The arms of a six-rotor drone plug in between two centre plates, and this part guides one arm sideways. Measure from the aircraft's upright axis, out along the arm, and from halfway between the plates.

- The plates are 2 mm thick and 20 mm apart, and end at 120 mm, where they are 42 mm wide.
- The arm's tongue is 20 mm wide and 19.8 mm high and fills 96 to 120 mm. It is pushed in by hand.
- A power connector stands on the lower plate from 80 to 96 mm, 11.7 mm wide and 5.5 mm high; keep it free.
- Both plates have holes for 2.9 × 9.5 mm tapping screws at 100.5 and 115.5 mm, 15.5 mm to each side.
- The plates take the lift. This part takes the rotor's torque reaction, up to 0.5 N m about the upright.
- 6,000 are needed yearly.

Only sideways guidance is asked, so the part is two cheeks, one each side of the tongue. A bridge in the upper half joins them behind the tongue's tip and passes over the connector. The cheeks then come as one piece with their spacing fixed.

At mid-height the cheeks stand 20.2 mm apart for the 20 mm tongue, and each flares by 0.6 mm at the mouth so that the arm finds its way in. The torque of 0.5 N m over 24 mm is a couple of about 21 N, which is little for the cheeks.

Injection moulding in PA6-GF30 fits 6,000 a year. The mould parts at half height, and the walls draft 0.7° both ways from there. Solid cheeks would be 9.9 mm thick and would sink, so a core between the screws leaves walls of about 2.3 mm round it. Near the screws the plastic stays up to about 5 mm thick and can still sink a little, which draws the faces back from the tongue and adds slightly to its play. The 2.5 mm screw holes take screws from both plates: each reaches 7.5 mm into its 10 mm half, so the tips don't meet.

The part in CadQuery (millimetres):

```python
"""Socket. Two cheeks that guide an arm's tongue, joined by a bridge over the contacts; z = 0 is halfway between the plates."""

import cadquery as cq

DRAFT = 0.7

STAR_TIP = 120
STAR_TIP_HALF = 21
DECK_GAP = 20
SOCKET_FROM = 96
SOCKET_SCREWS = [(x, y) for x in (100.5, 115.5) for y in (-15.5, 15.5)]
TONGUE_HALF = 10

half, inner = DECK_GAP / 2, TONGUE_HALF + 0.1

cheek = [(SOCKET_FROM, inner), (STAR_TIP - 1, inner), (STAR_TIP, inner + 0.6), (STAR_TIP, STAR_TIP_HALF - 1), (SOCKET_FROM, STAR_TIP_HALF - 1)]
core = (
    cq.Workplane("XY", origin=(108, 15.05, half))
    .placeSketch(cq.Sketch().rect(8, 5.3).vertices().fillet(1))
    .extrude(-half, taper=DRAFT)
)
screws = (
    cq.Workplane("XY", origin=(0, 0, half))
    .pushPoints(SOCKET_SCREWS)
    .circle(2.5 / 2)
    .extrude(-half, taper=0.6)
)

# The upper half of both cheeks, then the lower half
socket = cq.Workplane("XY").polyline(cheek).close().extrude(half, taper=DRAFT).cut(core)
socket = socket.union(socket.mirror("XZ")).cut(screws)
socket = socket.union(socket.mirror("XY"))

# The bridge and its links to the cheeks
bridge = cq.Workplane("XY").center(SOCKET_FROM - 1.55, 0).rect(2.5, 28).extrude(half, taper=DRAFT)
socket = socket.union(bridge)
for side in (1, -1):
    link = cq.Workplane("XY").center(SOCKET_FROM - 0.5, side * 12.5).rect(3, 3).extrude(half, taper=DRAFT)
    socket = socket.union(link)

result = socket
```
